Four drone arms meet in the body, their roots lying on a floor plate. We need the plate that presses them down from above.

Measure from the body's centre, y to the tail. M3 screws come up from below at (±20, ±31) and (±15.25, ±15.25). Your piece must hold their threads, because no spanner gets in. At (±10.3, ±36.7) M3 screws pass through into 5 mm posts that stand on your top face.

The arms leave the body near (±23, ±36), and each brings 2.8 Nm of bending from 25 N at its motor. Above the inner four screws the circuit board's mounts rest 3.5 mm over the roots, on whatever holds the thread. A capacitor hangs 2.85 mm over the roots on the centre line, behind y = 24. The floor has a 20 x 16 mm air opening at its centre that must stay clear. Yearly need: 3,000.

The capacitor allows less than 2.85 mm, and the board's mounts want 3.5 mm at the threads. A 2 mm plate with nuts standing 1.5 mm proud answers both.

It is routed from phenolic laminate, which insulates under the board and capacitor. Eight 4.2 mm holes take knurled M3 press nuts, put in from the top so that the screws pull their flanges down onto the plate. Their shanks go in 1.5 mm and stop 0.5 mm short of the roots, so the plate does the pressing, not the nuts. The post screws get plain 3.2 mm holes.

The outline is 51 mm wide and 85 mm long, which covers the roots out to where the arms leave. It draws in at the waist between the front and rear arms. The middle has the same 20 x 16 mm opening as the floor.

The part in CadQuery (millimetres):

```python
"""Clamp plate."""

import cadquery as cq

CLAMP_T = 2
CORNER_R = 1.5
M3_CLEAR = 3.2
PRESS_NUT_HOLE = 4.2


def pair(x, y):
    return [(x, y), (-x, y)]


def four(x, y):
    return pair(x, y) + pair(x, -y)


STACK = 30.5  # the 30.5 x 30.5 flight stack pattern
MID_POSTS = four(10.3, 36.7)
ARM_BOLTS = four(20, 31)
STACK_BOLTS = four(STACK / 2, STACK / 2)
WAIST = [(25.5, 27), (20.5, 15), (18.5, 7)]
MIDDLE = [(x, -y) for x, y in WAIST] + WAIST[::-1]
CLAMP_EDGE = [(15, -42.5), (25, -34.5), *MIDDLE, (25, 34.5), (15, 42.5)]


def outline(half):
    """A shape that is symmetric about the y axis."""
    return cq.Workplane("XY").polyline([*half, *[(-x, y) for x, y in reversed(half)]]).close()


window = cq.Workplane("XY").rect(20, 16).extrude(CLAMP_T).edges("|Z").fillet(4)

plate = (
    outline(CLAMP_EDGE)
    .extrude(CLAMP_T)
    .edges("|Z")
    .fillet(CORNER_R)
    .faces(">Z")
    .workplane(origin=(0, 0, 0))
    .pushPoints(MID_POSTS)
    .hole(M3_CLEAR)
    .pushPoints(ARM_BOLTS + STACK_BOLTS)
    .hole(PRESS_NUT_HOLE)
    .cut(window)
)

result = plate
```
